A surgeon's jog switch must stay on a cabinet's steel frame, with its lead, when the washable nose shell round it is pulled off. The switch has an M12 body that reaches 20 mm behind its seat and a nut 18 mm across flats and 6 mm high; its axis stands 19.7 mm from the inner side face of a 25.4 mm square frame tube, and its seat lies 4 mm behind the plane of the tube's front face. Its knob ends 111 mm in front of the seat, where a bump may push sideways with 50 N, and the place is splashed with saline and wiped down; 12 are needed a year.

A flat tongue welded to the tube's side is enough. It is laser cut from 4.76 mm S235, 28 mm wide and 33.7 mm long, with one 12.4 mm hole for the switch.

The long lever makes the bump count: 50 N × 111 mm = 5.6 N·m. Where the tongue meets the tube that gives 5,600 / (28 × 4.76² / 6) = 53 MPa, well under the steel's 235 MPa.

The nut is 20.8 mm over its corners, so the width leaves about 3.6 mm of plate on each side. Plate and nut together use 10.8 mm of the 20 mm body and leave the rest free for the lead.

The free corners are rounded to 6 mm. Since it is welded on before painting, the bracket gets the frame's powder coat, which also keeps saline off it.

CAD program (build123d, mm):

```python
"""Lever bracket. Holds the jog switch on the frame, so that the nose comes off without a lead.

The origin is on the switch's axis, in the face under the nut: the switch's seat is at z = 4.76, the tube's side face at y = -19.7.
"""

from math import radians, sin, tan
from build123d import *

SKIN_T = 1.9
THIN_T = 4.76
CABINET_W = 370
TUBE = 25.4
FRAME_Y = CABINET_W / 2 - SKIN_T
LEVER_AT = (78, -138)
LEVER_BRACKET_W = 28


def rounded_wire(points):
    """A closed wire through (x, y) or (x, y, size): a size over 0 rounds that corner, one under 0 chamfers it."""
    runs = []
    for k, (x, y, *rest) in enumerate(points):
        here, size = Vector(x, y), rest[0] if rest else 0
        back, ahead = ((Vector(*points[j % len(points)][:2]) - here).normalized() for j in (k - 1, k + 1))
        half = radians(back.get_angle(ahead)) / 2
        cut = size / tan(half) if size > 0 else -size
        middle = here + (back + ahead).normalized() * (size / sin(half) - size) if size > 0 else None
        runs.append((here + back * cut, middle, here + ahead * cut))
    edges = []
    for (start, middle, end), (following, _, _) in zip(runs, runs[1:] + runs[:1]):
        if middle is not None:
            edges.append(Edge.make_three_point_arc(start, middle, end))
        elif (end - start).length > 1e-6:
            edges.append(Edge.make_line(start, end))
        if (following - end).length > 1e-6:
            edges.append(Edge.make_line(end, following))
    return Wire(edges)


class Contour(BaseSketchObject):
    """A polygon with rounded or chamfered corners."""

    def __init__(self, points, mode=Mode.ADD):
        area = sum(a[0] * b[1] - a[1] * b[0] for a, b in zip(points, [*points[1:], points[0]]))
        super().__init__(Face(rounded_wire(points if area > 0 else points[::-1])), mode=mode)


def holes(d, points):
    """Round holes in the sketch at hand."""
    with Locations(*points):
        Circle(d / 2, mode=Mode.SUBTRACT)


with BuildPart() as part:
    with BuildSketch():
        half, root = LEVER_BRACKET_W / 2, TUBE - FRAME_Y - LEVER_AT[1]
        Contour([(-half, root), (half, root), (half, half, 6), (-half, half, 6)])
        holes(12.4, [(0, 0)])
    extrude(amount=THIN_T)

result = part.part
```
